- Closes the back of a robot arm's hand and keeps its two side plates parallel.
- The side plates are 80.1 apart inside, 142 high and 7.94 thick.
- Datum: the wrist's axis, x forward. The side plates end at x -185. Each has countersunk holes for M4 x 16 screws at x -179, 45 above and below the middle.
- Sheet covers lie on the side plates' top and bottom edges.
- If the tail is driven against something, a clutch in the wrist slips at 35 Nm.
- Five a year, from a shop with a laser and ordinary machine tools.

At the tail, 35 Nm comes to 35 / 0.179 = 0.2 kN, so strength doesn't decide this plate. What does is the joint: the screws come in through the side plates and need thread in its edges.

I therefore use 7.94 mm 6061-T6 plate. It leaves 2 mm of metal on either side of an M4 thread, and a folded sheet would need flanges and nuts inside a closed hand. The threads are 10 mm deep. The screws reach about 8 mm in, so they never bottom.

The plate is a plain rectangle of 80.1 x 142 mm, laser-cut. Its width spaces the side plates, and its height fills the opening up to both covers. Two screws an edge, 90 mm apart, keep the frame square.

With its threads at mid-thickness, the plate stands 2 mm inside the ends of the side plates, which shield its edges from knocks.

The part in build123d (millimetres):

```python
"""Tail plate. Here x runs across the hand, y over its height, and z forward from the middle of the plate's back face, 183 behind the wrist's axis."""

from build123d import *

PITCH = {3: 0.5, 4: 0.7, 5: 0.8, 6: 1.0, 8: 1.25, 10: 1.5}
HAND_X = 48
HAND_T = 7.94
HAND_HALF = 71
HAND_INNER = HAND_X - HAND_T
TAIL_T = 7.94
TAIL_SCREWS = (-45, 45)
HIGH = (Align.CENTER, Align.CENTER, Align.MAX)


def facing(point, way):
    return Plane(point, z_dir=way).location


def drill(d, places, depth):
    """Holes that run in from each place, against its z."""
    with Locations(*places):
        Cylinder(d / 2, depth, align=HIGH, mode=Mode.SUBTRACT)


def tap(m, places, depth):
    """Blind threads, drilled three pitches deeper."""
    drill(m, places, depth)
    drill(round(m - PITCH[m] + 0.01, 1), places, depth + 3 * PITCH[m])


with BuildPart() as tail:
    with BuildSketch():
        Rectangle(2 * HAND_INNER, 2 * HAND_HALF)
    extrude(amount=TAIL_T)
    tap(4, [facing((k * HAND_INNER, y, TAIL_T / 2), (k, 0, 0)) for y in TAIL_SCREWS for k in (-1, 1)], 10)

result = tail.part
```
